The stator core of a 4 N m servo motor is a 105 mm stack of 300 equal sheets. Design the sheet; 900,000 are needed a year. Radii are from the motor's axis.
- Rotor: ten poles, 44 mm across, up to 5,000 rpm, with 0.5 mm of air round it.
- Frame: aluminium, 78 mm bore, shrunk on with 0.1 mm. A 3 mm square key, half in the stack, stops it turning.
- Winding: twelve coils, one to a tooth, laid by a needle that needs a 2.2 mm lane. A coil side takes about 30.5 mm², inside a slot liner 0.25 mm thick that also covers the mouth's sides.
- End insulators: three 1.7 mm pegs at radius 36 mm, 120 degrees apart, each behind a tooth.
- The stack must hold together before it is wound.

Ten poles at 5,000 rpm cycle the flux at 5 × 83.3 = 417 Hz, so thin sheet pays: 105 / 300 gives 0.35 mm, in M270-35A. The sheets are stamped from strip coated with bonding varnish, which joins the stack without welds.

The outside is 78.1 mm and the bore 45 mm. Teeth are 6.4 mm wide with parallel sides, so the flux density stays even along them. Each tooth's flux splits two ways behind it. The back is about 3.8 mm behind the middle of each slot, more than half a tooth.

The slot mouth is 2.8 mm. Less two liner lips, that leaves 2.3 mm for the needle. Rounded slot corners keep the liner from creasing sharply.

Peg holes are 2 mm. Key notches and peg holes both lie behind teeth, where there is most steel, and repeat every 120 degrees, so a sheet fits in any of three positions.

The model, in CadQuery:

```python
"""Stator lamination."""

import math
import cadquery as cq

STATOR_D, STATOR_BORE, STATOR_SHRINK = 78, 45, 0.1  # a quarter of the shrink fit is left at 110 C, so the stack is also bonded and keyed
STATOR_KEY, STATOR_KEY_TURN, KEY_PLAY = (3, 100, 1.5, 1.6), 270, 0.04  # side, length, depth in the stack and in the frame; it also clocks the leads
SHEET_T = 0.35
SLOTS, TOOTH_W, TIP_BACK, YOKE_FACE, MOUTH_W, SLOT_R, YOKE_R = 12, 6.4, 24, 34.5, 2.8, 0.5, 12
SLOT_PITCH = 360 / SLOTS
PEG_R = 36
PEG_HOLE = 2


def polar(radius, angle):
    return radius * math.cos(math.radians(angle)), radius * math.sin(math.radians(angle))


def beside_tooth(along, across):
    """A point of the slot that lies on +x, from its place along and across the tooth on its -y side."""
    cos, sin = polar(1, SLOT_PITCH / 2)
    return along * cos + across * sin, across * cos - along * sin


def mid_slot(along):
    return along / math.cos(math.radians(SLOT_PITCH / 2)), 0


def slot_corners():
    """Corners of the slot that lies on +x, between two parallel-sided teeth, anticlockwise from its mouth."""
    (x0, y0), (x1, y1) = [beside_tooth(along, TOOTH_W / 2) for along in (TIP_BACK, YOKE_FACE)]
    return [mid_slot(TIP_BACK), (x0, y0), (x1, y1), mid_slot(YOKE_FACE), (x1, -y1), (x0, -y0)]


mouth = cq.Workplane("XY").center(TIP_BACK, 0).rect(6, MOUTH_W).extrude(SHEET_T)
slot = (
    cq.Workplane("XY")
    .polyline(slot_corners())
    .close()
    .extrude(SHEET_T)
    .edges("|Z")
    .filter(lambda e: abs(e.Center().y) > 1)
    .fillet(SLOT_R)
    .edges("|Z")
    .edges(">X")
    .fillet(YOKE_R)
    .union(mouth)
)

sheet = (
    cq.Workplane("XY")
    .circle((STATOR_D + STATOR_SHRINK) / 2)
    .circle(STATOR_BORE / 2)
    .extrude(SHEET_T)
)
for i in range(SLOTS):
    sheet = sheet.cut(slot.rotate((0, 0, 0), (0, 0, 1), (i + 0.5) * SLOT_PITCH))

pegs = cq.Workplane("XY").polarArray(PEG_R, 90, 360, 3).circle(PEG_HOLE / 2).extrude(SHEET_T)
keys = (
    cq.Workplane("XY")
    .polarArray(STATOR_D / 2 - STATOR_KEY[2] + STATOR_KEY[0] / 2, STATOR_KEY_TURN, 360, 3)
    .rect(STATOR_KEY[0], STATOR_KEY[0] + KEY_PLAY)
    .extrude(SHEET_T)
)

result = sheet.cut(pegs).cut(keys)
```
